This part carries the left wheel, motor and gears of a robot vacuum cleaner, and lets the wheel swing down. Sizes in mm from the axle's axis (ahead, up) and the wheel-side face (outboard).

- Pivot: 3 pin, 44 ahead, 13.5 below. Swing 32°; upper stop 18.6 above the axle.
- Axle bush 8 × 8 with a 12 × 2 flange. The tyre's middle is 9 inboard; the wheel hub leaves 4.6 free at the centre.
- On a line rising 7° ahead: gear pins of 2 at 18.9 and 35.7, motor at 51.2 with a 6.2 boss and two M3 holes 17 apart, square to the line.
- The gears' radii, from the axle on, are 15.2, 13.6 and 12.9; the motor's pinion has 3.65 and lies 1.9 to 5.9 outboard. Their teeth end by 14.2 outboard; a lid closes that side.
- Spring hook 46.5 ahead, 29 up, 13.7 outboard, pulling 8.3 N rearward.
- A switch lever 64 behind the pivot and 8 above it, with its tip 14.5 outboard, stays pressed for the first 25°.
- Wheel load 11.5 N, peak torque 0.3 N m; dust and hair.
- 100,000 a year.

Gears, pins and bush all have to go in from one side, so the arm is a tray open outboard, injection moulded in ABS. Its side wall is 1.4 mm and its floor 1.5 mm, with a 0.75 mm radius where they meet.

The bush's flange lies inside on the floor. A boss uses the free room in the wheel hub and carries the bush 4.5 mm inboard, which halves the tyre's 9 mm overhang. The seat is 0.05 mm tight. The gear pins stand in blind holes, so they can't work through to the wheel.

The spring drops over a horn 2.4 mm thick. It leans forward by more than the arm swings, so the hook stays in its throat. Bending at its foot is 8.3 × 9 / (2.4 × 6.4² / 6) = 4.6 MPa. A curved fin about the pivot presses the switch lever, and its ramp lets go after 25°. A block above the axle meets the upper stop. Three screw posts take the lid.

The motor's pinion sets the outline's radius round the two motor screws, 5.6 mm. At the pinion's lower end the wall and its rounded corner stand 3.98 mm from the motor's axis, which leaves the teeth, at 3.65 mm, 0.3 mm. With a radius of 5.2 mm they would come within 3.58 mm, and the teeth would cut 0.07 mm into them. The lid has the same outline, so its designer is asked for 5.6 mm there too.

The part in CadQuery (millimetres):

```python
"""Left arm, about the axle: x ahead, y up, z = 0 at the wheel-side face. It is drawn as the right arm, with z outboard, and then mirrored, so that outboard is -z in the result."""

import math
import cadquery as cq

DRAFT = 0.6
THIN_COVE = 0.75
PILOT = 1.7
PIN_TIGHT = 0.02
TYRE_D = 65
AXLE_Z = TYRE_D / 2
ARM_X = 113.5
ARM_R = 17.6
ARM_WALL = 1.4
ARM_JOINT = 14.9
PIVOT_Y = 44
PIVOT_Z = 19
PIVOT_D = 3
WHEEL_STAGES, GEAR_SLOPE = [(0.5, 12, 50), (0.6, 12, 44), (0.7, 12, 42)], 7
GEAR_PIN = 2
ARM_PIN_Z = -0.7
ARM_SCREWS = [(-14, -13.5), (24, -14), (28, 20.5)]
SPRING_X = 127.2
SPRING_Z = 61.5
SPRING_Y = (-35, 46.5)
ARM_STOP_Z = 51.1
CAM_R, CAM_ANGLES, CAM_T = 64.2, (146, 149.5, 177), 2.4  # about the pivot: the foot of the ramp, and the dwell that holds the switch in for 25 degrees
ARM_BAND = (-2.5, 4.5)
MOTOR_370 = dict(d=24.4, length=30.8, shaft=2, reach=8, boss=6.2, screws=8.5, thread=3)
BUSH_D, BUSH_L = 8, 8
FLANGE_T = 2
FLANGE_Z = 1.5
AXLE_TIGHT = 0.05


def polar(r, angle, x=0, y=0):
    return x + r * math.cos(math.radians(angle)), y + r * math.sin(math.radians(angle))


def tan(angle):
    return math.tan(math.radians(angle))


def rect(x0, x1, y0, y1):
    """A rectangle on the joint face."""
    return cq.Workplane(origin=((x0 + x1) / 2, (y0 + y1) / 2, ARM_JOINT)).rect(x1 - x0, y1 - y0)


def wrap(*circles):
    """The outline round circles (x, y, r), given anticlockwise, on the joint face."""
    ways = [math.degrees(math.atan2(b[1] - a[1], b[0] - a[0]) - math.acos((a[2] - b[2]) / math.dist(a[:2], b[:2]))) for a, b in zip(circles, circles[1:] + circles[:1])]
    outline = cq.Workplane(origin=(0, 0, ARM_JOINT))
    for k, (x, y, r) in enumerate(circles):
        before, after = ways[k - 1], ways[k]
        start = polar(r, before, x, y)
        outline = outline.lineTo(*start) if k else outline.moveTo(*start)
        outline = outline.threePointArc(polar(r, before + (after - before) % 360 / 2, x, y), polar(r, after, x, y))
    return outline.close()


def slot(a, b, width):
    return wrap((*a, width / 2), (*b, width / 2))


def centres(stages):
    """Distances of a straight train's shafts from its output, the motor's last."""
    spans = [m * (a + b) / 2 for m, a, b in reversed(stages)]
    return [sum(spans[:k + 1]) for k in range(len(spans))]


def lathe(profile, start=263):
    """A profile of (radius, z) revolved about the z axis."""
    return cq.Workplane("XZ").polyline(profile).close().revolve(360, (0, 0, 0), (0, 1, 0)).rotate((0, 0, 0), (0, 0, 1), start)


def posts(points, d, z0, z1, draft=DRAFT):
    """Round bosses or cored holes, d across at z0."""
    far = d / 2 - abs(z1 - z0) * tan(draft)
    post = lathe([(0, z0), (d / 2, z0), (far, z1), (0, z1)]).val()
    return cq.Workplane().pushPoints(points).eachpoint(lambda at: post.moved(at))


def holes(points, d, z0, z1):
    return posts(points, d, z0, z1, 0)


def pilots(points, d, z0, z1):
    """Cored holes for tapping screws, entered at z0."""
    return posts(points, d + 0.05, z0, z1)


def seat(d, z0, z1, draft=2 * DRAFT):
    """The seat of a bush or bearing, entered at z0: a straight land, and draft toward each open end."""
    way, land = math.copysign(1, z1 - z0), 2.7
    mouth = (abs(z1 - z0) - land) / 2
    flare = d / 2 + mouth * tan(draft)
    return lathe([(0, z0), (flare + 0.25, z0), (flare, z0 + way * 0.25), (d / 2, z0 + way * mouth), (d / 2, z0 + way * (mouth + land)), (flare, z1), (0, z1)])


ORIGIN = [(0, 0)]
WHEEL_SHAFTS = centres(WHEEL_STAGES)
ARM_PIVOT = (PIVOT_Y, PIVOT_Z - AXLE_Z)
PIVOT_R = ARM_R + ARM_PIVOT[1]
ARM_SHAFTS = [polar(u, GEAR_SLOPE) for u in WHEEL_SHAFTS]
ARM_MOTOR_SCREWS = [polar(MOTOR_370["screws"], GEAR_SLOPE + s * 90, *ARM_SHAFTS[2]) for s in (-1, 1)]


def arm_outline(less=0):
    """The radius round the motor's screws keeps the end wall 0.3 off the pinion."""
    return wrap((0, 0, ARM_R - less), (*ARM_PIVOT, PIVOT_R - less), *[(*at, 5.6 - less) for at in ARM_MOTOR_SCREWS], (*ARM_SHAFTS[1], 15.2 - less))


def arm_ears():
    return [slot(at, (at[0] * 0.9, at[1] * 0.85), 5.2) for at in ARM_SCREWS]


def arm_room():
    """The hollow for the gears, coved round its floor."""
    room = arm_outline(ARM_WALL).extrude(FLANGE_Z - ARM_JOINT, taper=DRAFT)
    room = room.cut(posts(ARM_SCREWS, 5, ARM_JOINT, FLANGE_Z, -DRAFT))
    room = room.cut(posts([ARM_PIVOT], 2 * (PIVOT_R - 0.6), ARM_JOINT, FLANGE_Z, -DRAFT))
    return room.faces("<Z").edges().fillet(THIN_COVE)


def arm_cam():
    """The fin that holds the lift switch in until the wheel hangs nearly free."""
    foot, start, end = CAM_ANGLES
    heel = end + 3.5
    x = -7 - PIVOT_Y
    return (
        cq.Workplane(origin=(*ARM_PIVOT, ARM_JOINT - CAM_T))
        .moveTo(x, x * tan(heel))
        .lineTo(x, x * tan(foot))
        .lineTo(*polar(CAM_R - 2.2, foot))
        .lineTo(*polar(CAM_R, start))
        .threePointArc(polar(CAM_R, (start + end) / 2), polar(CAM_R, end))
        .lineTo(*polar(CAM_R - 4.5, heel))
        .close()
        .extrude(CAM_T)
    )


def arm_horn():
    """The spring's hook drops over it; it leans forward by more than the arm swings."""
    z = 2 * (SPRING_X - ARM_X) - ARM_JOINT
    return (
        cq.Workplane(origin=(SPRING_Y[1], SPRING_Z - AXLE_Z, z))
        .polyline([(-1.5, -13), (6, -13), (2.5, -3), (0, -1.2), (0, 0.4), (2.6, 3), (1, 3.9), (-2.5, 0.5)])
        .close()
        .extrude(ARM_JOINT - z)
    )


def arm_band():
    return rect(*ARM_BAND, -ARM_R - 0.7, 1 - ARM_R)


def make_right_arm():
    seat_z = FLANGE_Z + FLANGE_T - BUSH_L
    arm = arm_outline().extrude(-ARM_JOINT, taper=DRAFT)
    for sketch in [*arm_ears(), arm_band(), rect(-4, 4, ARM_R - 2, ARM_STOP_Z - AXLE_Z)]:
        arm = arm.union(sketch.extrude(-ARM_JOINT, taper=DRAFT))
    arm = arm.union(arm_horn()).union(arm_cam()).cut(arm_room())
    arm = (
        arm.union(posts(ORIGIN, BUSH_D + 5.4, 0, seat_z))
        .union(posts(ARM_SHAFTS[:1], 4.6, 1, 5.2))
        .union(posts(ARM_SHAFTS[1:2], 4.6, 1, 2, 0))
        .cut(seat(BUSH_D - AXLE_TIGHT, FLANGE_Z, seat_z, draft=DRAFT))  # tight over its whole length
        .union(posts(ARM_SHAFTS[:2], 4.6, 0, ARM_PIN_Z - 1, 2))
        .cut(holes(ARM_SHAFTS[:2], GEAR_PIN - PIN_TIGHT, ARM_PIN_Z, 6))
        .cut(holes(ARM_SHAFTS[2:], MOTOR_370["boss"] + 0.1, -1, 2))
        .cut(holes(ARM_MOTOR_SCREWS, 3.2, -1, 2))
    )
    for z in (0, ARM_JOINT):
        arm = arm.cut(posts([ARM_PIVOT], PIVOT_D + 0.3, z, ARM_JOINT / 2))
    arm = arm.cut(pilots(ARM_SCREWS, PILOT, ARM_JOINT, ARM_JOINT - 6.5))
    return arm.cut(posts(ARM_SCREWS, 2.2, 0, 6.5))


right = make_right_arm()

result = right.mirror("XY")
```
